Across the upper half of a clockwork pendant a bridge displays a ruby clock jewel, 1.7 mm in diameter and 0.5 mm thick, at (0, 15), in mm from the centre of the face. Its underside is 3.15 mm above the face. The left end rests on a 2.95 mm pillar at (−8.7, 8.9) under an M2 screw, and the right end on a 5 mm spacer at (10.5, 11.1) under an M2.5 screw; it closes the stack that retains a wheel there. Another pillar, 2.95 mm across, rises past it at (−1.8, 8.7). A thumb can press on its middle with 50 N. No shaft runs in the jewel, sweat can reach the piece, and 200 are needed each year.

Pressed in the middle, the bridge is a beam of 19.3 mm span. Taken as free at its ends, it sees 50 × 19.3 / 4 = 241 Nmm. In 1.2 mm sheet the section beside the jewel gives about 1.24 mm³, so 195 MPa. That is just under yield for 304 stainless steel; the clamped ends help, and a press test must confirm it. The boss also lies 4.8 mm off the line between the screws, so the same press twists the bridge with 50 × 4.8 = 240 Nmm. Only the clamped ends hold that, and the test must cover it too.

The outline rises from both screws to a boss of 3.6 mm radius round the jewel, where the moment is highest. It passes the other pillar by about 1 mm. The laser cuts it, and the small holes are drilled.

The jewel is cemented in a 1.75 mm seat, resting on the cone that the drill leaves above a 1.2 mm hole. Its top lies 0.35 mm below the surface, in a 2.6 mm sink, away from fingers. Three 0.7 mm holes complete the face.

The model, in FreeCAD:

```python
"""Bridge. x and y run from the centre of the face; z = 0 is the bridge's underside, 3.15 mm above the face."""

import math

import FreeCAD as App
import Part
from FreeCAD import Vector

BRIDGE_T = 1.2
M2_CLEAR = 2.2
M2_5_CLEAR = 2.7
COARSE_AT = (10.5, 11.1)
BRIDGE_AT = (-8.7, 8.9)
BRIDGE = [(-11.9, 9.2, 2.1), (-9.1, 5.9, 2.1), (0.8, 14.2, 0), (11.1, 7.6, 2.3), (13.7, 11.9, 2.3), (-0.5, 19.7, 3.7)]
JEWEL_AT, BOSS_AT, BOSS_R, BOSS_BLEND = (0, 15), (0.1, 14.7), 3.6, 1
JEWEL_SINK_D = 2.6
JEWEL_SEAT_D, JEWEL_SEAT_Z, JEWEL_HOLE_D, DRILL_POINT = 1.75, 0.35, 1.2, 118  # the stone rests on the drill's cone
PIN_HOLE_D, PIN_HOLES = 0.7, [(-2.25, 14.75), (2.25, 15.25), (-4.8, 11)]


def rounded(corners, thickness):
    """A polygonal plate with a radius of its own at each corner."""
    points = [Vector(x, y, 0) for x, y, radius in corners]
    plate = Part.Face(Part.makePolygon(points + points[:1])).extrude(Vector(0, 0, thickness))
    for x, y, radius in corners:
        if radius:
            corner = Vector(x, y, thickness / 2)
            edge = min(plate.Edges, key=lambda e: e.CenterOfMass.distanceToPoint(corner))
            plate = plate.makeFillet(radius, [edge])
    return plate


boss = Part.makeCylinder(BOSS_R, BRIDGE_T, Vector(*BOSS_AT, 0))
bridge = rounded(BRIDGE, BRIDGE_T).fuse(boss).removeSplitter()

# the two inner corners where the boss bulges out of the lower edge
inner_corners = [
    edge
    for edge in bridge.Edges
    if edge.BoundBox.ZLength > BRIDGE_T / 2
    and -4 < edge.CenterOfMass.x < 4
    and 11 < edge.CenterOfMass.y < 13.5
]
bridge = bridge.makeFillet(BOSS_BLEND, inner_corners)

for d, places in ((M2_CLEAR, [BRIDGE_AT]), (M2_5_CLEAR, [COARSE_AT]), (PIN_HOLE_D, PIN_HOLES)):
    for x, y in places:
        bridge = bridge.cut(Part.makeCylinder(d / 2, BRIDGE_T, Vector(x, y, 0)))

for d, sink_d, angle, bottom, top in (
    (JEWEL_SEAT_D, JEWEL_SINK_D, 90, JEWEL_SEAT_Z, BRIDGE_T),
    (JEWEL_HOLE_D, JEWEL_SEAT_D, DRILL_POINT, 0, JEWEL_SEAT_Z),
):
    sink_h = sink_d / 2 / math.tan(math.radians(angle / 2))
    hole = Part.makeCylinder(d / 2, top - bottom, Vector(*JEWEL_AT, bottom))
    sink = Part.makeCone(0, sink_d / 2, sink_h, Vector(*JEWEL_AT, top - sink_h))
    bridge = bridge.cut(hole.fuse(sink))

result = bridge.removeSplitter()
Part.show(result)
```
